Inside a confetti thrower, a sprung hand lever outside the box has to swing a kicker inside it. Design the axle that joins them. Distances are from a line 2 mm outside the left bracket.

- Angle brackets at 2–4 and 146–148 mm and box walls at 30–34 and 116–120 mm, all with 5.3 mm holes.
- Lever, 9 mm thick, centred at 10 mm; it must turn with the axle.
- Kicker, 9 mm thick, centred at 48.5 mm; likewise. Its pin goes in from the foot, parallel to the upright lever.
- A second lever at 135.5–144.5 mm turns freely on it.

Rubber bands give 0.35 N m. After 45° the lever hits a rubber buffer, and the blow comes square to the lever's length. It is an indoor machine, set off by hand. Make one a year.

The axle carries a small torque but also a blow, so I choose solid steel: bright C45 rod, 5 mm, which runs in the 5.3 mm holes as it comes. The torque gives 16 × 350 / (π × 5³) = 14 MPa in the plain rod.

It is 150 mm long and stands 2 mm out of each bracket. The ends are faced and chamfered by 0.5 mm, so it threads through four holes without scraping them.

Two reamed 2 mm cross holes, at 10 and 48.5 mm, take pins for the lever and the kicker. They are a quarter turn apart. The kicker's hole runs parallel to the lever, square to the blow, so it lies along the line where bending stress is zero and weakens the rod least. The lever's hole lies the other way, in line with the blow, and the rod bends most there: the blow reaches it at 10 mm, between the bracket at 3 mm and the box wall at 32 mm. The bands put in at most 0.35 × π / 4 = 0.275 J. If the buffer gives 2 mm, the force peaks at about 2 × 275 / 2 = 275 N, and the moment at 275 × 7 × 22 / 29 = 1460 N mm. The hole leaves a section modulus of about 5 mm³, so the stress is about 290 MPa. Bright drawn C45 yields above 500 MPa, so the rod holds as long as the buffer stays soft.

A film of oil keeps off rust.

The model, in build123d:

```python
"""Lever rod."""

from build123d import *

THICK_PLY = 9
LEAD_IN = 0.5
PIN_D = 2
LEVER_X = 65
ROD_D = 5
ROD_L = 150
KICKER_X = -31


def bore(at, along, d, depth):
    """A drilled hole in the open part."""
    with Locations(Plane(at, z_dir=along)):
        Cylinder(d / 2, depth, align=(Align.CENTER, Align.CENTER, Align.MIN), mode=Mode.SUBTRACT)


def tube_section(d, wall=0):
    with BuildSketch() as section:
        Circle(d / 2)
        if wall:
            Circle(d / 2 - wall, mode=Mode.SUBTRACT)
    return section.sketch


def lead_ins(bar):
    """Chamfers both outer ends of the open part, a tube or rod."""
    chamfer(bar.edges().filter_by(GeomType.CIRCLE).group_by(SortBy.RADIUS)[-1], LEAD_IN)


ROD_HOLES = [(ROD_L / 2 - LEVER_X, (1, 0)), (ROD_L / 2 + KICKER_X + THICK_PLY / 2, (0, 1))]

with BuildPart() as rod:
    extrude(tube_section(ROD_D), ROD_L)
    lead_ins(rod)
    for z, (x, y) in ROD_HOLES:
        bore((-x * ROD_D / 2, -y * ROD_D / 2, z), (x, y, 0), PIN_D, ROD_D)

result = rod.part
```
